At each end of a belt-driven axis on a hollow beam, one piece closes the gap under the cover and holds the cover up; at one end it must also tension the belt. Heights count from the beam's web, and lengths outward from the end of the axis space. The beam gives a ledge 23 mm long and 100 mm wide, 6 mm thick, with M5 threads 42 mm to each side of the middle, 11.5 mm out. The cover's underside lies at 31.5 mm; its M3 screws are 15.5 mm to each side, 19 mm out, and its side flanges, 77 mm apart inside, reach down to 26.5 mm. The idler's fork stands 3 mm inside the axis space, with two M3 threads through its 7 mm back wall, 4 mm to each side at height 9, and pulls with up to 252 N. 400 a year are needed.

The block fills the ledge, 23 x 100 mm, and is milled from 6061-T6 in three set-ups, because it has holes from the top and from the end.

Its shoulders are 26 mm high and pass 0.5 mm under the cover's flanges. A crest 73 mm wide rises between the flanges to 31.5 mm and carries the cover on two M3 threads, 7 mm deep. A crest 56 mm wide would hold the cover as well, but would leave an opening 10.5 mm wide and 5.5 mm high beside each flange. At 73 mm the crest closes the gap but for 2 mm at each side, which the cover's bend needs, and stays 0.75 mm clear of the M5 head bores. The M5 heads sink 6 mm into the shoulders, so M5 x 25 screws reach 5 mm into the 6 mm web.

Two end holes take the belt's tension screws. Their 6.2 mm bores are 17 mm deep and leave 6 mm under the heads. An M3 x 16 then crosses the 3 mm gap and holds 7 mm in the fork. Each carries 126 N, about 25 MPa on 5 mm². Both ends use the same block; at the motor's end these holes stay empty.

CAD program (build123d, mm):

```python
"""X end block."""

import math
from itertools import product as combinations
from build123d import *

PITCH = {2: 0.4, 2.5: 0.45, 3: 0.5, 4: 0.7, 5: 0.8, 6: 1, 8: 1.25}
CLEAR = {2.5: 2.9, 3: 3.4, 4: 4.5, 5: 5.5, 6: 6.6}
HEAD_BORE = {3: 6.2, 4: 7.6, 5: 9.5, 6: 11}
SHEET = 1.5
BASE_W = 470
HALF = BASE_W / 2
COLUMN_W = 26
BEAM_H = 100
BEAM_HALF = HALF + COLUMN_W - 2 * SHEET
COVER_H = 33
COVER_SCREW_V = 15.5
END_BLOCK_H = 26
FORK_BACK = 21
FORK_H = 18
TENSION_V = 4
TENSION_SEAT = 9
BELT_V = dict(X=0, Y=0, Z=15)
IDLER_U = dict(X=-211, Y=-211, Z=-100)
ENDS_U = dict(X=(-HALF, HALF), Y=(-237, 263), Z=(-125, 155))
END_T = dict(X=BEAM_HALF - HALF, Y=10, Z=10)
END_SCREW = dict(X=(5, 42), Y=(4, 36), Z=(4, 36))
CREST_HALF = dict(X=36.5, Y=28, Z=28)  # on X it fills the cover, but for the bends, and clears the end screws' head bores
X_COVER_SCREW_U = 254
UP = (0, 0, 1)
RIGHT = (1, 0, 0)
LEFT = (-1, 0, 0)
BACK = (0, 1, 0)
CUT = Mode.SUBTRACT


def pm(half, middle=0):
    return middle - half, middle + half


def on(normal, x, y, z):
    """Places on a face with this outward normal; a coordinate with several values makes a pattern."""
    values = [v if isinstance(v, (list, tuple)) else [v] for v in (x, y, z)]
    return [Plane(p, x_dir=BACK if abs(normal[0]) > 0.5 else RIGHT, z_dir=normal).location for p in combinations(*values)]


def symmetric(points):
    """An outline from its half on the positive side of the first coordinate."""
    return [*points, *[(-a, *rest) for a, *rest in reversed(points)]]


def across(axis, at):
    """The sketch plane across an axis: (y, z) for x, (x, z) for y, (x, y) for z."""
    return {"x": Plane.YZ.offset(at), "y": Plane.XZ.offset(-at), "z": Plane.XY.offset(at)}[axis]


def pad(axis, span, sketch, mode=Mode.ADD):
    extrude(across(axis, span[0]) * sketch, span[1] - span[0], dir={"x": RIGHT, "y": BACK, "z": UP}[axis], mode=mode)


def outline(points):
    """A sketch through corners (a, b) or (a, b, radius)."""
    with BuildSketch() as sketch:
        Polygon(*[p[:2] for p in points], align=None)
        for radius in {p[2] for p in points if len(p) > 2 and p[2]}:
            corners = [p[:2] for p in points if p[2:] == (radius,)]
            fillet([v for v in sketch.vertices() if any(math.dist((v.X, v.Y), c) < 1e-5 for c in corners)], radius)
    return sketch.sketch


def prism(axis, span, points, mode=Mode.ADD):
    pad(axis, span, outline(points), mode)


def holes(places, d, depth):
    with Locations(*places):
        Cylinder(d / 2, depth, align=(Align.CENTER, Align.CENTER, Align.MAX), mode=CUT)


def tapped(places, m, depth):
    """Blind threads, with the tap drill three pitches deeper."""
    holes(places, m, depth)
    holes(places, m - PITCH[m], depth + 3 * PITCH[m])


def counterbored(places, m, head_depth, depth):
    holes(places, CLEAR[m], depth)
    holes(places, HEAD_BORE[m], head_depth)


def end_block(axis, width):
    """Closes an axis and carries its cover; at the idler's end two screws draw the fork toward it."""
    t, (m, v) = END_T[axis], END_SCREW[axis]
    prism("x", (-t, 0), symmetric([(width / 2, 0), (width / 2, END_BLOCK_H), (CREST_HALF[axis], END_BLOCK_H), (CREST_HALF[axis], COVER_H - SHEET)]))
    counterbored(on(UP, -t / 2, pm(v), END_BLOCK_H), m, 6, END_BLOCK_H)
    seat = IDLER_U[axis] - FORK_BACK - TENSION_SEAT - ENDS_U[axis][0]
    counterbored(on(LEFT, -t, pm(TENSION_V, BELT_V[axis]), FORK_H / 2), 3, t + seat, t)


with BuildPart() as p:
    end_block("X", BEAM_H)
    tapped(on(UP, HALF - X_COVER_SCREW_U, pm(COVER_SCREW_V), COVER_H - SHEET), 3, 7)

result = p.part
```
